- Stiffens an elbow fork between its two lugs, so that they do not shift sideways against each other. Datum: elbow axis.
- The lugs' facing surfaces are 72 mm apart; each lug is 15 mm thick.
- The lugs spring from a flat end plate 250 mm behind the axis. They are 110 mm wide there and narrow to 96 mm at the axis.
- Between them swings the arm's neck, 54 mm wide. It folds 150 degrees to either side, so its centreline comes within 30 degrees of the link's.
- A washer 88 mm across surrounds the axis.
- Load: 0.95 kN m of twist about the link's length.
- Two per fork, one on each side: 120 a year. Welded in place, indoors.

Twist is best carried by a closed box, so the two ribs join the lugs along their length. Ribs parallel to the link near the lugs' edges would be struck by the folded neck. I therefore set them in a V. They meet 75 mm behind the axis and spread to 47 mm either side at the end plate. At full fold the neck passes the V's point with between 5 and 6 mm to spare.

That makes each rib a plain rectangle, 181 x 72 mm, laser-cut from S355 with no bends. Halfway along, the box encloses about 87 x 52 mm. The shear there is 950,000 / (2 x 4,520 x 5) = 21 MPa with 5 mm plate. The thickness also gives a sound fillet weld against the 15 mm lugs.

CAD program (CadQuery, mm):

```python
"""Fork rib, laid flat: x = 0 is its end at the V's point, 75 mm behind the elbow axis, and y runs up from the lower lug."""

import math
import cadquery as cq

LINK_L = 2200
NOSE_END = 1940
END_T = 10
LUG_X = NOSE_END + END_T
LUG_T = 15
UPPER_LUG_Z = 2360
LOWER_LUG_Z = 2273
RIB_T, RIB_ROOT, RIB_TIP = 5, 47, 75

result = cq.Workplane("XY").rect(
    -math.hypot(LINK_L - LUG_X - RIB_TIP, RIB_ROOT), UPPER_LUG_Z - LOWER_LUG_Z - LUG_T, centered=False
).extrude(RIB_T)
```
